A ring magnet holds our flying robot to a steel ceiling, and a rod pushes out through its middle to let go. One part has to clamp the magnet and guide that rod. Depths are from the magnet's upper face, which must be what touches the ceiling.

- Magnet: 20 mm across, 5 mm thick, 6.5 mm bore, with a 90° countersink 12 mm wide at the top.
- An M6 nut sits captive in the holder below, from 10 to 15.2 mm deep.
- Rod: 2.5 mm in diameter, with 5.4 mm of travel. It carries a pushing cap 7 mm across and 1 mm thick, with a sleeve 4.2 mm across and 3 mm long under it. Cap and sleeve must sink out of the way at rest.

The clamp carries the full 80 N pull. Don't weaken the magnet's field. Ten a year.

In effect this is a hollow countersunk M6 screw. Steel would draw the magnet's field into itself, so it is 6061-T6 aluminium, turned from bar.

The head is 10.6 mm wide with a 90° cone. It sits 0.1 mm below the magnet's face, which leaves the magnet to touch the ceiling. The tube is 17 mm long, with 9 mm of thread at its lower end, enough to pass right through the nut.

From above, a 7.2 mm recess 1 mm deep takes the rod's cap, and a 4.4 mm bore takes its sleeve, down to 4.2 mm. Below that a 2.6 mm bore guides the rod over 12.8 mm, five times its diameter, so it doesn't tilt and jam.

The sleeve's recess leaves 0.8 mm of wall. There 80 N acts on π/4 × (6² − 4.4²) = 13 mm², or 6 MPa. The recess needs a second set-up, and a milled slot 1 mm wide takes the driver. The slot is cut only in the rim round the 7.2 mm recess, and a standard 1 mm blade is 5.5 mm wide and drops between. So grind the tip of a 10 mm wide driver down to 0.9 mm thick.

The model, in CadQuery:

```python
"""Guide tube. z = 0 is the head's upper face, 0.1 below the magnet's; the thread points down."""

import cadquery as cq

MAGNET_SINK = 12
GUIDE_D = 6
GUIDE_L = 17
GUIDE_HEAD = 10.6
GUIDE_SUNK = 0.1
GUIDE_LAND, GUIDE_SLOT = (MAGNET_SINK - GUIDE_HEAD) / 2 - GUIDE_SUNK, (1, 0.7)
ROD_D = 2.5
ROD_CAP_D, ROD_CAP_T, ROD_SLEEVE_D, ROD_SLEEVE_L = 7, 1, 4.2, 3


def turned(*profile):
    """A solid of revolution about z from (radius, z) points."""
    return cq.Workplane("XZ").polyline(profile).close().revolve(360, (0, 0, 0), (0, 1, 0))


bore, head, shank = ROD_D / 2 + 0.05, GUIDE_HEAD / 2, GUIDE_D / 2
seat, sleeve, deep = ROD_CAP_D / 2 + 0.1, ROD_SLEEVE_D / 2 + 0.1, ROD_CAP_T + ROD_SLEEVE_L + 0.2
body = turned((bore, -GUIDE_L), (shank - 0.6, -GUIDE_L), (shank, 0.6 - GUIDE_L), (shank, shank - head - GUIDE_LAND), (head, -GUIDE_LAND), (head, 0),
              (seat, 0), (seat, -ROD_CAP_T), (sleeve, -ROD_CAP_T), (sleeve, -deep), (bore, -deep))
slot_width, slot_depth = GUIDE_SLOT
slot = cq.Workplane("XY").rect(2 * GUIDE_HEAD, slot_width).extrude(-slot_depth)  # driver slot
tube = body.cut(slot)

result = tube
```
